A 5 kg robot arm needs the body that turns on its base and carries the shoulder, 300 a year, for indoor use. From the shoulder axis (y across, x forwards, z up), a gear unit below turns about x −100 and meets it at z −112.5 with a 104 mm spigot, eight M5 screws in its sixteen even holes on 120 mm (the first 11.25° from forwards), a 52 x 7 mm bearing and a 30 mm cable sleeve; a separate near plate at y −64 brings the shoulder drive and a 60 mm square motor at x −109, z −55, reaching to y 36; a hollow 58 mm journal with a 74 x 3 mm flange, flush at y 76, holds the upper arm's far side. That arm is 126 mm wide, has a 55 mm hub radius and swings from 60° back to 160° forward; covers seat at y 76 and x −157, and torque peaks at 200 N m at the shoulder and 230 N m about the vertical. It also takes a 24 mm wide zero block on two M4 screws at x −29, a cable clamp on two M3 screws 58 mm apart at y 76, a 4 mm gauge pin 42 mm from the shoulder axis, and two glued urethane buffers, 5 mm thick, that stop the arm just beyond its swing.

The upper arm has to enter sideways, so I make this a fork with only its far arm; the near plate closes it. The shape would need a block of about 207 x 163 x 140 mm, nearly 13 kg, most of it chips. At 300 a year I sand cast it in A356 instead, parted at y 0, with 1.2° draft and 2 mm of stock on the machined faces.

The far arm is 11 mm thick and stands 2 mm clear of the hub, so its inner face can stay as cast. It is bored 58 mm for the journal and recessed 3 mm for the flange. One core hollows the rear for the motor and cables. It opens at the back and through a window in the far wall, where the motor's plug is reached.

Underneath, the spigot bore, bearing seat and sleeve seat share one axis and are cut from one side. The bearing seat is 7.2 mm deep, so the bearing is not clamped endwise. Five M5 threads and two 4 mm dowel holes take the near plate.

CAD program (CadQuery, mm):

```python
"""Turret."""

import math
import cadquery as cq

SHOULDER_AHEAD, SHOULDER_HIGH = 100, 309.5
FRONT, FAR, UP = (1, 0, 0), (0, 1, 0), (0, 0, 1)
BACK, NEAR, DOWN = (-1, 0, 0), (0, -1, 0), (0, 0, -1)
STOCK = 2  # on cast faces that are machined
DRAFT = math.tan(math.radians(1.2))  # on walls that leave sand
PRINT = 22  # length of a core print
CORNER = 3  # radius of cored corners
LEAD_IN = 0.5
SLIP = 0.02
END_PLAY = 0.2
PITCH = {3: 0.5, 4: 0.7, 5: 0.8}
BEARINGS = {"6808": (40, 52, 7), "6809": (45, 58, 7)}  # ISO 15: bore, outside, width


def arcs(outline):
    """Start, middle and end of each arc."""
    heads = [math.atan2(b[1] - a[1], b[0] - a[0]) - math.asin((b[2] - a[2]) / math.dist(a[:2], b[:2])) for a, b in zip(outline, outline[1:] + outline[:1])]
    found = []
    for (u, v, r), come, go in zip(outline, heads[-1:] + heads, heads):
        turn = (go - come) % math.tau if r > 0 else -((come - go) % math.tau)
        found.append([(u + r * math.sin(t), v - r * math.cos(t)) for t in (come, come + turn / 2, come + turn)])
    return found


def sketch(plane, outline):
    bends = arcs(outline)
    path = plane.moveTo(*bends[0][0])
    for (_, middle, end), (start, _, _) in zip(bends, bends[1:]):
        path = path.threePointArc(middle, end).lineTo(*start)
    return path.threePointArc(*bends[-1][1:]).close()


def inset(outline, by):
    return [(u, v, r - by) for u, v, r in outline]


def oblong(u0, v0, u1, v1, r):
    return [(u0 + r, v0 + r, r), (u1 - r, v0 + r, r), (u1 - r, v1 - r, r), (u0 + r, v1 - r, r)]


def polar(r, angle):
    return r * math.cos(math.radians(angle)), r * math.sin(math.radians(angle))


def circle_of(pcd, count, start=0):
    return [polar(pcd / 2, start + 360 * k / count) for k in range(count)]


def side(y):
    """The plane at y, with u along x and v along z."""
    return cq.Workplane("XZ", origin=(0, y, 0))


def across(x):
    """The plane at x, with u along y and v along z."""
    return cq.Workplane("YZ", origin=(x, 0, 0))


def lofted(sections, smooth=False):
    wires = [sketch(plane, outline).val() for plane, outline in sections]
    return cq.Workplane(obj=cq.Solid.makeLoft(wires, not smooth))


def drafted(outline, true_at, y0, y1):
    """An outline from y0 to y1, widest at the parting y = 0 and of its true size at y = true_at."""
    return lofted([(side(y), inset(outline, (abs(y) - true_at) * DRAFT)) for y in ((y0, 0, y1) if y0 < 0 < y1 else (y0, y1))])


def flank(middle, face, y0, y1):
    """The rounded side of a link, from the outline middle at y0 to the outline face at y1."""
    wide, sections = y1 - y0, []
    for k in range(5):
        s = (wide + STOCK) * k / 4 / wide
        t = 0.3 * s + 0.7 * s ** 2.5
        sections.append((side(y0 + wide * s), [tuple(a + (b - a) * t for a, b in zip(p, q)) for p, q in zip(middle, face)]))
    return lofted(sections, smooth=True)


def turned(points):
    """A round cutter from half of its section, as (r, z), with its mouth at z = 0."""
    return cq.Workplane("XZ").polyline([(0, 0), *points]).close().revolve().val()


def drilled(d, depth, core, under):
    """A hole with the drilling under it."""
    point = math.tan(math.radians(20))
    return turned([(d / 2, 0), (d / 2, -depth), (core / 2, -depth), (core / 2, -under), (0, -under - core / 2 * point)])


def tapped(m, depth):
    pitch = PITCH[m]
    core = round(m - pitch, 2) if m <= 3 else round(m - pitch + 0.01, 1)
    return drilled(m, depth, core, depth + 2 * pitch)


def reamed(d, depth):
    return drilled(d, depth, round(d - 0.2, 1), depth + 1)


def bored(d, depth):
    r = d / 2
    return turned([(r + LEAD_IN, 0), (r, -LEAD_IN), (r, -depth), (0, -depth)])


def placed(cutter, places, way):
    """The cutter at each place, with its mouth facing way."""
    return cq.Workplane().newObject([cutter.moved(cq.Location(cq.Plane(p, normal=way))) for p in places])


def lip(bearing):
    """The bore of a shoulder that touches the outer ring only."""
    bore, outside, _ = BEARINGS[bearing]
    return round(outside - 0.33 * (outside - bore))


def housing_seat(bearing):
    """The bore for an outer ring, H7 (ISO 286). The ring slides in and floats."""
    return BEARINGS[bearing][1] + SLIP


SPIGOT = 2
HAT_INNER = 104
HAT_LONG = 26
HAT_SCREW = 5
HAT_PCD = 120
HAT_HOLES = circle_of(HAT_PCD, 16, 11.25)
HAT_USED = [HAT_HOLES[k] for k in (0, 2, 5, 6, 9, 10, 13, 15)]
TRUNNION_BEARING, TRUNNION_WIDE, TRUNNION_PCD = "6809", 74, 66
TRUNNION_FLANGE = 3
GAUGE = (42, 75, 4)
INNER, OUTER = 64, 76  # faces of the fork's arms
THICK = OUTER - INNER
COVER_SCREW = 3
DOWEL = 4
DOWEL_LONG = 12

DECK_HIGH = 180
HAT_Z = DECK_HIGH - 9
CLAMP_PITCH = 58
TURRET_UNDER, TURRET_BACK = HAT_Z + HAT_LONG - SHOULDER_HIGH, -157
TURRET = [(-149, -106, 10), (-36, -106, 10), (-14, -76, -12), (0, 0, 50), (-98, 59.5, -60), (-112, -61, 60), (-149, -21, 10)]
TURRET_FACE = [(-144, -103, 10), (-42, -103, 10), (-20, -78, -12), (0, 0, 48.5), (-99.5, 56.5, -60), (-112, -64.5, 60), (-145, -24, 10)]
TURRET_GAP = [(-12, -82, 10), (62, -70, 10), (62, 62, 10), (-100, 40, 10), (-117.5, 12.3, 10), (-59.5, -37.7, -10)]
TURRET_ROOM = [(-142, -90, 7), (-44, -90, 7), (-66, -38, -7), (-80, -30, 6), (-100, -15, -7), (-120, -19, 9), (-138, -29, 9), (-147.5, -60, -6)]
TURRET_FAR_WINDOW = [(-110, -88, 10), (-86, -88, 10), (-86, -36, 10), (-129, -36, 10), (-129, -80, 10)]  # it lets the motor out
TURRET_BACK_WINDOW = oblong(-185, -95, -135, -30, 6)
TURRET_SCREWS, TURRET_DOWELS = [(-100, -104.5), (-42, -66), (-66, -38), (-100, -15), (-147.5, -60)], [(-55, -52), (-118, -105)]
LOBE = (-SHOULDER_AHEAD, -59.5)  # centre of the cover's lower lobe
LOBE_ANGLE, LOBE_APART = math.degrees(math.atan2(LOBE[1], LOBE[0])), math.hypot(*LOBE)
TURRET_COVER_SCREWS = [(-43, 0), (4, 43), (4, -43), (LOBE_APART, 49), (LOBE_APART, -49), (LOBE_APART + 49, 0)]  # u, v
BACK_COVER_SCREWS = [(y, z) for y in (-55, 55) for z in (-99, -28)]
ZERO_X = -29
ZERO_SCREWS = [(0, -96), (0, -106)]
TURRET_CLAMP_AT = 58


def turned_by(points, angle):
    return [polar(math.hypot(u, v), angle + math.degrees(math.atan2(v, u))) for u, v in points]


def clamp_holes(at, angle):
    return turned_by([(at, -CLAMP_PITCH / 2), (at, CLAMP_PITCH / 2)], angle)


def on_side(y, points):
    return [(u, y, v) for u, v in points]


def on_axis(up):
    """The point of the J1 axis this far above the underside."""
    return -SHOULDER_AHEAD, 0, TURRET_UNDER + up


TURRET_COVER_HOLES = turned_by(TURRET_COVER_SCREWS, LOBE_ANGLE)

# the casting
blank = drafted(TURRET, INNER, -INNER - STOCK, INNER).union(flank(TURRET, TURRET_FACE, INNER, OUTER))
room = (
    drafted(TURRET_ROOM, INNER, -INNER - STOCK - PRINT, OUTER - 8)
    .faces(">Y").edges().fillet(CORNER)
    .union(drafted(TURRET_FAR_WINDOW, OUTER, INNER - 20, OUTER + STOCK + PRINT))
    .union(drafted(TURRET_BACK_WINDOW, 42, -42, 42))
)
gap = (
    drafted(TURRET_GAP, INNER, -INNER - STOCK - PRINT, INNER + 1)
    .faces(">Y").edges().fillet(CORNER)
)

# joint face, far cover face, underside and rear face
machined = (
    cq.Workplane(origin=(TURRET_BACK, -INNER, TURRET_UNDER))
    .box(300, INNER + OUTER, 300, centered=False)
)
piece = blank.intersect(machined).cut(room).cut(gap)

# far arm: trunnion, cover, gauge pin and cable clamp
trunnion_face = OUTER - TRUNNION_FLANGE
piece = (
    piece
    .cut(side(trunnion_face).circle((TRUNNION_WIDE + 0.4) / 2).extrude(-TRUNNION_FLANGE))
    .cut(placed(bored(BEARINGS[TRUNNION_BEARING][1], THICK - TRUNNION_FLANGE), [(0, trunnion_face, 0)], FAR))
    .cut(placed(tapped(3, 6), on_side(trunnion_face, circle_of(TRUNNION_PCD, 4, 45)), FAR))
    .cut(placed(tapped(COVER_SCREW, 6.5), on_side(OUTER, TURRET_COVER_HOLES), FAR))
    .cut(placed(reamed(GAUGE[2], THICK), on_side(OUTER, [polar(*GAUGE[:2])]), FAR))
    .cut(placed(tapped(3, 6.5), on_side(OUTER, clamp_holes(TURRET_CLAMP_AT, LOBE_ANGLE)), FAR))
)

# the near plate's screws and dowels
piece = (
    piece
    .cut(placed(tapped(5, 12), on_side(-INNER, TURRET_SCREWS), NEAR))
    .cut(placed(reamed(DOWEL, DOWEL_LONG / 2 + 1), on_side(-INNER, TURRET_DOWELS), NEAR))
)

# underside: reducer pilot, input bearing seat, sleeve flange, sleeve seat and reducer screws
piece = (
    piece
    .cut(placed(bored(HAT_INNER + SLIP, SPIGOT), [on_axis(0)], DOWN))
    .cut(placed(bored(housing_seat("6808"), BEARINGS["6808"][2] + END_PLAY), [on_axis(SPIGOT)], DOWN))
    .cut(cq.Workplane(origin=on_axis(SPIGOT + 7)).circle(lip("6808") / 2).extrude(2))
    .cut(placed(bored(30, 5), [on_axis(SPIGOT + 9)], DOWN))
    .cut(placed(tapped(HAT_SCREW, 11.5), [(x - SHOULDER_AHEAD, y, TURRET_UNDER) for x, y in HAT_USED], DOWN))
)

# rear cover screws and zero block
piece = (
    piece
    .cut(placed(tapped(COVER_SCREW, 6.5), [(TURRET_BACK, y, z) for y, z in BACK_COVER_SCREWS], BACK))
    .cut(sketch(across(ZERO_X), oblong(-12.1, -130, 12.1, -89.9, 3.2)).extrude(5.5))
    .cut(placed(tapped(4, 12), [(ZERO_X, y, z) for y, z in ZERO_SCREWS], FRONT))
)

result = piece
```
